A window regulator turns its 1.5 mm wire rope at each end of the rail over a small wheel, so we need 60,000 a year. The wheel runs on a fixed, zinc-plated steel pin, 7.7 mm in diameter, between two faces 6.0 mm apart. The rope's centre must run 15 mm from the pin's axis, midway between the faces. A fixed wall at radius 17.1 mm surrounds the rope's arc and keeps it in, so the rim should come close without touching.

The rope wraps up to 130 degrees. With the motor stalled it pulls 380 N on each side, or 690 N on the pin. Normal pull is around 100 N. Life is 20,000 up-and-down cycles of 450 mm each way. The door is damp, -30 to 80 °C, and the wheel gets grease only at assembly.

Each cycle turns the wheel 900 / (2π × 15) = 9.5 times, about 190,000 turns in its life. That is slow and lightly loaded work, which acetal does on a plated pin without a bush. At stall the bore carries 690 / (7.7 × 5.6) = 16 MPa.

The bore is 8 mm and the width 5.6 mm, which leaves 0.2 mm at each face. The groove's root has a 0.8 mm radius to cradle the rope, and its flanks lean 15 degrees so that the rope enters freely. The rim, at 16.5 mm, stands 0.75 mm above the rope and 0.6 mm from the wall, a gap that the rope can't enter.

Recesses in both faces leave a 2.4 mm web between hub and rim, so that no thick section sinks as it cools. Two mould halves form faces and bore, and two slides form the groove.

CAD program (CadQuery, mm):

```python
"""Pulley."""

from math import cos, radians, sin, tan
import cadquery as cq

GROOVE_R = 0.8
PULLEY_R, PULLEY_RIM, PULLEY_W, PULLEY_BORE = 15, 16.5, 5.6, 8
PULLEY_RECESS, PULLEY_WEB, PULLEY_FLANK = (6.5, 12), 2.4, 15


def groove(radius, rim, flank):
    """Section of a cable groove: a round root and two sloping flanks."""
    half = GROOVE_R / cos(radians(flank)) + (rim - radius) * tan(radians(flank))
    x, y = radius - GROOVE_R * sin(radians(flank)), GROOVE_R * cos(radians(flank))
    return (
        cq.Workplane("XZ")
        .moveTo(x, y)
        .threePointArc((radius - GROOVE_R, 0), (x, -y))
        .lineTo(rim, -half)
        .lineTo(rim, half)
        .close()
    )


recess = (
    cq.Workplane("XY", origin=(0, 0, PULLEY_WEB / 2))
    .circle(PULLEY_RECESS[1])
    .circle(PULLEY_RECESS[0])
    .extrude((PULLEY_W - PULLEY_WEB) / 2)
)

pulley = (
    cq.Workplane("XY")
    .cylinder(PULLEY_W, PULLEY_RIM)
    .cut(recess)
    .cut(recess.mirror("XY"))
    .edges(cq.selectors.BoxSelector((-1, -1, -PULLEY_WEB / 2 - 0.1), (1, 1, PULLEY_WEB / 2 + 0.1)))
    .fillet(0.8)
    .cut(groove(PULLEY_R, PULLEY_RIM + 1, PULLEY_FLANK).revolve(360, (0, 0), (0, 1)))
    .faces(">Z")
    .workplane(origin=(0, 0, 0))
    .hole(PULLEY_BORE)
)

result = pulley
```
